- Drives the steel track of a 30 kg model excavator in sand and wet soil.
- Datum: the tooth's middle plane, z outboard.
- Track: 21 teeth, 65 mm over tips, 56 mm across roots, seats of 2.8 mm radius; link windows 9 mm wide, which the teeth must find with the track slightly askew.
- Carried by an aluminium drum: 38.96 mm outside, with a flange of 49 mm at z = −2 to 0. The flange has twelve 1.8 mm holes on 44 mm, from 15°, and two open notches, 4 mm wide, at 90° and 270°; their round ends reach in to 20 mm radius, and their mouths are rounded to 1.5 mm.
- Behind the flange, z = −4 to −2, lies a steel ring of 48.8 mm. It has M1.6 threads at eight of the twelve places and plain holes at 15°, 165°, 195° and 345°.
- Screw heads, 1.6 mm high, must not stand out of the front.
- Loads: 260 N at 30 mm radius, and 383 N when the track jams; 600 N radial.
- 1,000 a year.

Grit and steel links wear the teeth, so the sprocket is C45, turned as a ring and then milled between the teeth; blackening slows rust.

It is 8 mm wide at the rim, inside the 9 mm windows, and tapers to 5.6 mm at the tips. A link can thus arrive 1.7 mm off centre and still be caught.

A 4 mm deep recess of 49.2 mm swallows flange and ring together. Two dogs, 3.92 mm wide and 1.7 mm high, are left standing in it by milling and fill the flange's notches. Each takes 7.8 / (2 × 0.022) = 177 N at peak, and 11.5 / (2 × 0.022) = 261 N when the track jams, which small screws in clearance holes should not carry.

The front is dished by 1.6 mm, exactly a screw head, and 2.4 mm of web remains. Eight holes are plain, for screws from the front into the ring. The four opposite the ring's plain holes are tapped M1.6, so screws from the rear can hold ring and drum first.

The part in CadQuery (millimetres):

```python
"""Sprocket."""

import math
import cadquery as cq

TEETH, TIP_D, ROOT_D = 21, 65, 56
SPROCKET_W, TIP_W = 8, 5.6
SEAT_R, FLANK_ANGLE, TIP_R = 2.8, 30, 0.5  # seat for the track link's bush, half angle of the gap, tip corners
TOOTH_PHASE = 2  # degrees from the x axis to the first tooth
DISH_D, DISH_DEPTH = 52, 1.6
RIM_BLEND = 4  # radius from the rim into the teeth's taper
RECESS_D, RECESS_DEPTH = 49.2, 4
BOLT_CIRCLE = 44
BOLT_ANGLES = [15 + 30 * k for k in range(12)]
REAR_BOLTS = [a for a in BOLT_ANGLES if a % 180 in (15, 165)]
FRONT_BOLTS = [a for a in BOLT_ANGLES if a not in REAR_BOLTS]
DOG_ANGLES, DOG_W, DOG_H, DOG_FILLET, DOG_PLAY = (90, 270), 4, 1.7, 1.5, 0.08  # dogs in the recess take the torque from the drum's flange
M1_6 = 1.6
M1_6_CLEAR = 1.8
LEAD_IN = 0.3
DRUM_D = 39


def polar(r, angle):
    return (r * math.cos(math.radians(angle)), r * math.sin(math.radians(angle)))


def on_circle(d, angles):
    return [polar(d / 2, a) for a in angles]


def corner_edges(body, d):
    """The upright edges of a body that lie on a diameter or outside it."""
    return body.edges("|Z").filter(lambda e: math.hypot(e.Center().x, e.Center().y) > d / 2 - 0.01)


def toothed_disc():
    """Teeth with straight flanks and round seats, as seen along the axis."""
    base = cq.Workplane("XY", origin=(0, 0, -SPROCKET_W / 2))
    seat = ROOT_D / 2 + SEAT_R
    dx, dy = polar(SEAT_R, 90 + FLANK_ANGLE)
    touch = (seat + dx, dy)
    dx, dy = polar(2 * SEAT_R, FLANK_ANGLE)
    mouth = (touch[0] + dx, touch[1] + dy)
    gap = (
        base.moveTo(*touch)
        .threePointArc((ROOT_D / 2, 0), (touch[0], -touch[1]))
        .lineTo(mouth[0], -mouth[1])
        .lineTo(*mouth)
        .close()
        .extrude(SPROCKET_W)
        .val()
    )
    gaps = (
        cq.Workplane("XY")
        .polarArray(0, TOOTH_PHASE + 180 / TEETH, 360, TEETH)
        .eachpoint(lambda loc: gap.moved(loc))
    )
    disc = base.circle(TIP_D / 2).extrude(SPROCKET_W).cut(gaps)
    return corner_edges(disc, TIP_D).fillet(TIP_R)


def dogged(d, width, z, height):
    """The form of the drum's flange, and of its seat in the sprocket: a round with a notch for each dog."""
    body = (
        cq.Workplane("XY", origin=(0, 0, z))
        .circle(d / 2)
        .extrude(height)
        .polarArray((BOLT_CIRCLE + DOG_W) / 2, DOG_ANGLES[0], 360, len(DOG_ANGLES))
        .slot2D(DOG_W + width, width)
        .cutBlind(height)
    )
    return corner_edges(body, d).filter(lambda e: abs(e.Center().x) < width).fillet(DOG_FILLET)


half, web = SPROCKET_W / 2, RECESS_DEPTH - SPROCKET_W / 2
# The turned form: rear recess, teeth that taper from root to tip on both sides, raised rim, dish
corners = [(DRUM_D, web + LEAD_IN), (DRUM_D + 2 * LEAD_IN, web), (DRUM_D + 2 * LEAD_IN, web - DOG_H), (RECESS_D, web - DOG_H), (RECESS_D, -half), (ROOT_D, -half),
           (2 * TIP_D - ROOT_D, half - TIP_W), (2 * TIP_D - ROOT_D, TIP_W - half), (ROOT_D, half), (DISH_D, half),
           (DISH_D - 2 * DISH_DEPTH, half - DISH_DEPTH), (DRUM_D, half - DISH_DEPTH)]
form = (
    cq.Workplane("XZ")
    .polyline([(d / 2, z) for d, z in corners])
    .close()
    .revolve(360, (0, 0, 0), (0, 1, 0))
    .edges("%CIRCLE")
    .filter(lambda e: abs(e.radius() - ROOT_D / 2) < 0.01)
    .fillet(RIM_BLEND)
)

sprocket = (
    toothed_disc()
    .intersect(form)
    .cut(dogged(RECESS_D, DOG_W - DOG_PLAY, web - DOG_H, DOG_H))
    .copyWorkplane(cq.Workplane("XY", origin=(0, 0, half)))
    .pushPoints(on_circle(BOLT_CIRCLE, FRONT_BOLTS))
    .hole(M1_6_CLEAR)
    .pushPoints(on_circle(BOLT_CIRCLE, REAR_BOLTS))
    .hole(M1_6)
)

result = sprocket
```
